Customers swap the battery of a toy quadcopter through its nose, without tools. This part closes that opening; 100,000 a year.

Datum: the hinge pin's axis, x forward, z up, y from the middle, in mm.

- Pin 1 thick, in lugs from y 8.8 to 11.4 on both sides. Blocks inboard of the lugs, undersides at z 0, begin 2 behind the pin and stop the opened door at 120 degrees.
- Box mouth: face at x -0.2, 23.6 wide, z 1.7 to 14.2.
- On the box's roof stands a barb 0.8 high, 2.8 wide and 1.6 long, its square face at x -1.8, looking back.
- Behind the barb the roof ends at a wall, at x -3.3 in the middle and -3.1 at y ±3. The corner between them is rounded to a radius of 0.5.
- The cell, 20 wide and 6 thick, ends at x 2.3. Foam pushes it forward, and this part must stop it.
- The battery leads fold in front of the cell, out to x 7.2.
- It must open with a fingernail and survive daily use.

A catch that bends every day asks for PP, and one injection moulding can hold cover, hinge and spring.

The door is a cup with 1 mm walls and its front at x 8.5, which leaves 0.3 mm in front of the folded leads. Two ribs at y ±8.2 stop the cell at its edges, clear of the leads.

Two slits free a tongue in the roof, 6.6 mm wide at its root. It reaches back over the box, and an eye in it drops over the barb. To pass the barb it lifts 0.65 mm at 9.1 mm from its root: 1.5 x 1 x 0.65 / 9.1² is about 1.2 % strain, which PP takes again and again. A raised lip at its tip gives the nail a hold, and its bevelled edge rides up the barb when the door is pushed shut.

The knuckles sit just inside the lugs, with 1.25 mm eyes that turn freely on the pin. Each has a flat heel that lands on its block at 120 degrees.

The part in build123d (millimetres):

```python
"""Battery door."""

import math
from functools import cache
from build123d import *

DOOR_WALL = 1
DRAFT = 1
SHUT_OFF = 3  # lean of the edges at which the halves of a mould slide shut on each other
BOX_HALF = 11.8
BOX_Z = 18.5
BAY_TAIL = -22
BAY_DRAFT = 0.5
HINGE_X, HINGE_Z, KNUCKLE_R = 29.5, 16.8, 1.6
LUG_Y = 8.8
EYE_D = 1.25
KNUCKLE_W = 3.2
HEEL_R = 2.7
DOOR_GAP, DOOR_L, DOOR_TOP, DOOR_OPEN = 0.15, 8.5, 32.15, 120
TONGUE_W = 6.6
TONGUE_OUT = 2.9
TONGUE_ROOT = 7.3
SLIT_W = 1
BARB_X = 27.7
BARB_L = 1.6
LIP_GAP = 1.8
CELL_L = 51
CELL_T = 6
FOAM_T = 4
FOAM_SQUEEZE = 0.3
CELL_X, DOOR_RIB_Y = BAY_TAIL + FOAM_T * (1 - FOAM_SQUEEZE), 8.2


def tan(angle):
    return math.tan(math.radians(angle))


def block(x0, x1, y0, y1, z0, z1):
    return Solid.make_box(x1 - x0, y1 - y0, z1 - z0, Plane((x0, y0, z0)))


def pad(x0, x1, y0, y1, z0, z1, draft=DRAFT, r=0):
    """A rib, wall or pocket with the given plan at z0, that widens toward z1."""
    wide, narrow = (z1, z0) if draft > 0 else (z0, z1)
    grow = max(abs(z1 - z0) * tan(draft), 0)
    with BuildPart() as drafted:
        with BuildSketch():
            if r:
                RectangleRounded(x1 - x0 + 2 * grow, y1 - y0 + 2 * grow, r + grow)
            else:
                Rectangle(x1 - x0 + 2 * grow, y1 - y0 + 2 * grow)
        extrude(amount=abs(z1 - z0), taper=abs(draft))
    return Plane(((x0 + x1) / 2, (y0 + y1) / 2, wide), x_dir=(1, 0, 0), z_dir=(0, 0, narrow - wide)) * drafted.part.solid()


def along_bay(half, z0, z1, tail, nose, draft=BAY_DRAFT, r=0):
    return Plane.YZ * pad(-half, half, z0, z1, tail, nose, draft, r)


def both_sides(*shapes):
    return [*shapes, *(shape.mirror(Plane.XZ) for shape in shapes)]


def door_cup(wall):
    """The door's outside or its room, with the origin on the hinge."""
    half = BOX_HALF + 0.2 - wall
    with BuildPart() as cup:
        add(Plane.YZ * pad(-half, half, BOX_Z + wall - HINGE_Z, DOOR_TOP - wall - HINGE_Z, DOOR_GAP, DOOR_L - wall, -DRAFT, 1.5 - wall / 2))
        fillet(cup.faces().sort_by(Axis.X)[-1].edges(), 1.1 - wall / 2)
    return cup.part


def tongue_slits():
    """They widen from the tongue's root toward the door's rim."""
    top = DOOR_TOP - HINGE_Z
    return both_sides(Plane.YZ * pad(TONGUE_W / 2, TONGUE_W / 2 + SLIT_W, top - 1.5, top, TONGUE_ROOT, DOOR_GAP, SHUT_OFF))


def tongue_taper():
    """The tongue narrows from its root to its tip, in line with the slits."""
    return along_bay(TONGUE_W / 2, 0, DOOR_TOP, TONGUE_ROOT, -TONGUE_OUT, -SHUT_OFF)


def tongue_eye(bottom=DOOR_TOP - DOOR_WALL):
    return block(BARB_X - HINGE_X, BARB_X + BARB_L + 0.2 - HINGE_X, -1.7, 1.7, bottom - HINGE_Z, DOOR_TOP - HINGE_Z)


def door_heel(r=HEEL_R):
    """A point on the flat of a knuckle that lands on its block when the door is open."""
    return Vector(-r, 0).rotate(Axis.Z, DOOR_OPEN)


@cache
def make_battery_door():
    floor, top = BOX_Z - HINGE_Z, DOOR_TOP - HINGE_Z
    heel, throat = door_heel(), door_heel(KNUCKLE_R / math.sin(math.radians(DOOR_OPEN)))
    catch, cell_end = BARB_X - HINGE_X, CELL_X + CELL_L + 0.05 - HINGE_X
    with BuildPart() as knuckle:
        with BuildSketch(Plane.XZ.offset(0.2 - LUG_Y)):
            Circle(KNUCKLE_R)
            Polygon((0, 0), (0, -KNUCKLE_R), (throat.X, throat.Y), (heel.X, heel.Y), (heel.X + 0.9, heel.Y + 0.5), (3.8, floor + 0.3), (DOOR_GAP + 0.05, floor + 0.3), (DOOR_GAP + 0.05, 0), align=None)
            Circle(EYE_D / 2, mode=Mode.SUBTRACT)
        extrude(amount=KNUCKLE_W)
    with BuildPart() as tip:  # of the tongue, with the lip that lifts it
        with BuildSketch(Plane.XZ):
            lip = [(DOOR_GAP, top + LIP_GAP), (DOOR_GAP, top + LIP_GAP + DOOR_WALL), (-TONGUE_OUT, top + LIP_GAP + DOOR_WALL)]
            lead = [(-TONGUE_OUT, top - DOOR_WALL + 0.3), (0.3 - TONGUE_OUT, top - DOOR_WALL)]  # rides up the barb, and clears the roof's rounded corner
            Polygon(*lead, (DOOR_GAP, top - DOOR_WALL), (DOOR_GAP, top), (catch, top), (catch, top + LIP_GAP), *lip, align=None)
        extrude(amount=TONGUE_W / 2, both=True)
        add(tongue_taper(), mode=Mode.INTERSECT)
    with BuildPart() as door:
        add(door_cup(0))
        add(door_cup(DOOR_WALL), mode=Mode.SUBTRACT)
        add(tongue_slits(), mode=Mode.SUBTRACT)
        add(tip.part)
        add(tongue_eye(), mode=Mode.SUBTRACT)
        rib = Plane.YZ * pad(DOOR_RIB_Y - 0.5, DOOR_RIB_Y + 0.5, floor + 0.5, floor + CELL_T + 0.2, cell_end, DOOR_L - 0.7, BAY_DRAFT)  # forward stop of the cell
        add(both_sides(knuckle.part, rib))
    return door.part


result = make_battery_door()
```
